A toy robot's fist has to hold accessories of 5 g by their 5 mm square handles, which run through it from front to back, even when it is upside down. It turns by hand in the forearm's lower end, whose face is the datum: a 5.8 mm bore runs 8.7 mm up from there, and a sprung V-shaped saddle at the back of the bore settles 3.6 mm in and presses with about 2 N. An accessory's weight may lie 20 mm off the wrist's axis, which asks 1 N mm; use is indoors, and the club needs 120 fists a year.

The fist has two grips: the forearm's saddle on its peg, and its own on the handle.

The peg is 5.5 mm thick and 8.4 mm long, with a groove 0.3 mm deep at 3.6 mm. The fist prints in solid PETG on its back, so the peg lies along the layers and does not snap between them. A flat along the peg's back rests on a support while it prints. It costs some friction at certain angles: an estimated 3.1 N mm is left at the worst one, against 1 N mm.

The handle's hole is 5.2 mm square, with its centre 7.4 mm below the wrist, and both mouths are chamfered. At the back, an L-shaped finger 0.9 mm thick lines the floor and one side. Its tip narrows the hole to 4.7 mm, so a handle bends it 0.3 mm. At an estimated 3 N, friction on two faces holds 2 × 0.35 × 3 = 2.1 N, against a weight of 0.05 N.

CAD program (CadQuery, mm):

```python
"""Fist."""

from math import cos, radians, tan
import cadquery as cq

GAP = 0.3  # between faces that pass each other
SLIT = 0.6
LEAD = 0.4  # lead-in at the mouths of bores and pockets
PEG_D, PEG_LENGTH, PEG_GROOVE = 5.5, 8.4, 3.6
GROOVE_W, GROOVE_RAMP, GROOVE_D = 1.4, 30, 0.3  # the groove's floor, the slope of its sides and its depth
PEG_NOSE = 1.2  # length of the lead-in
PEG_FLAT = 38  # half the angle of the flat on which the peg is printed; it faces the saddle, whose flanks bear on the round to each side of it, and whose floor takes over while it turns past a flank
FIST_W, FIST_TOP, FIST_END = 10.4, -2.2, -12.8
FIST_D = 10
CUFF_W, CUFF_D = 8.5, 9.4
HANDLE, HANDLE_Z = 5, -7.4  # the 5 mm accessory handle
HANDLE_PLAY, HANDLE_GRIP = 0.1, 0.3  # round the handle, and how far it bends the finger in the fist
FINGER_T, FINGER_W, FINGER_TIP = 0.9, 5, 2  # the finger's thickness and width, and the height of its tip, which presses with 3 N
FINGER_CREST = (2, 3.5)  # where the tip's two ramps end, from the back of the fist
THROUGH = 30


def grooved_peg():
    """A peg along Z: round, with a flat toward +Y."""
    r, floor, ramp = PEG_D / 2, GROOVE_W / 2, GROOVE_D / tan(radians(GROOVE_RAMP))
    groove = [
        (r, PEG_GROOVE - floor - ramp),
        (r - GROOVE_D, PEG_GROOVE - floor),
        (r - GROOVE_D, PEG_GROOVE + floor),
        (r, PEG_GROOVE + floor + ramp),
    ]
    pin = (
        cq.Workplane("XZ")
        .polyline([(0, 0), (r + GAP, 0), (r, GAP), *groove, (r, PEG_LENGTH - PEG_NOSE), (r - LEAD, PEG_LENGTH), (0, PEG_LENGTH)])
        .close()
        .revolve(360, (0, 0), (0, 1))
    )
    flat = cq.Workplane("XY", origin=(0, r * cos(radians(PEG_FLAT)), 0)).box(
        THROUGH, PEG_D, THROUGH, centered=(True, False, True)
    )
    return pin.cut(flat)


hole, d = HANDLE / 2 + HANDLE_PLAY, FIST_D / 2
outer, wide = hole + FINGER_T, hole + FINGER_T + SLIT
back = cq.Plane.named("XZ", origin=(0, d, HANDLE_Z))

fist = cq.Workplane("XY", origin=(0, 0, FIST_END)).box(FIST_W, FIST_D, FIST_TOP - FIST_END, centered=(True, True, False))
cuff = cq.Workplane("XY", origin=(0, 0, FIST_TOP)).box(CUFF_W, CUFF_D, -FIST_TOP, centered=(True, True, False))
body = fist.union(cuff).union(grooved_peg())

# An L-shaped finger lines the hole's floor and one side at the back, and presses its tip on the handle
room = [(-hole, -wide), (wide, -wide), (wide, hole), (-hole, hole)]
pocket = (
    cq.Workplane(back)
    .polyline(room)
    .close()
    .workplane(offset=FINGER_W + SLIT)
    .polyline(room)
    .close()
    .workplane(offset=wide - hole)
    .polyline([(-hole, -hole), (hole, -hole), (hole, hole), (-hole, hole)])
    .close()
    .loft(ruled=True)
)
finger = (
    cq.Workplane(back)
    .polyline([(-hole, -outer), (outer, -outer), (outer, FINGER_TIP / 2), (hole, FINGER_TIP / 2), (hole, -hole), (-hole, -hole)])
    .close()
    .extrude(FINGER_W)
)
mouth = hole + LEAD
bore = (
    cq.Workplane(back)
    .rect(2 * mouth, 2 * mouth)
    .workplane(offset=LEAD)
    .rect(2 * hole, 2 * hole)
    .workplane(offset=FIST_D - 2 * LEAD)
    .rect(2 * hole, 2 * hole)
    .workplane(offset=LEAD)
    .rect(2 * mouth, 2 * mouth)
    .loft(ruled=True)
)
tip = HANDLE - hole - HANDLE_GRIP
fingertip = (
    cq.Workplane("XY", origin=(0, 0, HANDLE_Z - FINGER_TIP / 2))
    .polyline([(hole, d - LEAD), *[(tip, d - y) for y in FINGER_CREST], (hole, d - FINGER_W)])
    .close()
    .extrude(FINGER_TIP)
)

result = body.cut(pocket).union(finger).cut(bore).union(fingertip)
```
